Design the bath in which living tissue lies under a water-dipping objective. The floor in the middle is a glass coverslip, 22 mm square and 0.17 mm thick, replaced often and lit from below.

The chamber drops into a steel plate with a recess 72.4 x 44.4 mm, 1 mm deep, with 3.2 mm corners. Inside this is a window of 58 x 38 mm, all centred on the optical axis. Magnets 3 mm across and 2 mm thick should hold it to the steel.

Glass pipettes come in from left and right at about 24 degrees to the horizontal. The objective's nose goes down to 2.1 mm above the glass and is 17 mm across at its widest. The bath holds about 2 ml of saline and must not conduct to the steel. 60 a year.

Clear acrylic insulates, passes light and mills cleanly. The plate is 72 x 44 x 3 mm with 3 mm corners, 0.4 mm smaller than its recess, and stands 2 mm proud for the fingers.

A 19 mm hole forms the well. The coverslip is bedded under it in silicone sealant, with 1.5 mm of overlap at the sides, and can be peeled off. Above it a trough of 44 x 25 mm, 1.8 mm deep, brings the volume to 2.2 ml and gives the objective room.

The trough's length lies along the pipettes. At its end, 22 mm from the centre, a pipette at 24 degrees is already 9.8 mm up, well over the 3 mm rim. Four 3.1 mm holes at x ±32, y ±18 take glued magnets over the steel, outside the window.

CAD program (OpenSCAD, mm):

```openscad
// Chamber.

$fn = 96;

CHAMBER_W = 72;
CHAMBER_D = 44;
CHAMBER_T = 3;
BATH_FLOOR = 1.2;
MAGNETS = [for (x = [-32, 32], y = [-18, 18]) [x, y]];
eps = 0.01;

// A centred block from z = 0, its upright edges rounded.
module block(w, d, h, radius) {
    linear_extrude(h)
        offset(r = radius)
            square([w - 2 * radius, d - 2 * radius], center = true);
}

// Holes right through the chamber.
module drill(points, d) {
    for (p = points)
        translate([p[0], p[1], -eps])
            cylinder(d = d, h = CHAMBER_T + 2 * eps);
}

difference() {
    block(CHAMBER_W, CHAMBER_D, CHAMBER_T, 3);
    drill([[0, 0]], 19);
    translate([0, 0, BATH_FLOOR])
        block(44, 25, CHAMBER_T - BATH_FLOOR + eps, 8);
    drill(MAGNETS, 3.1);
}
```
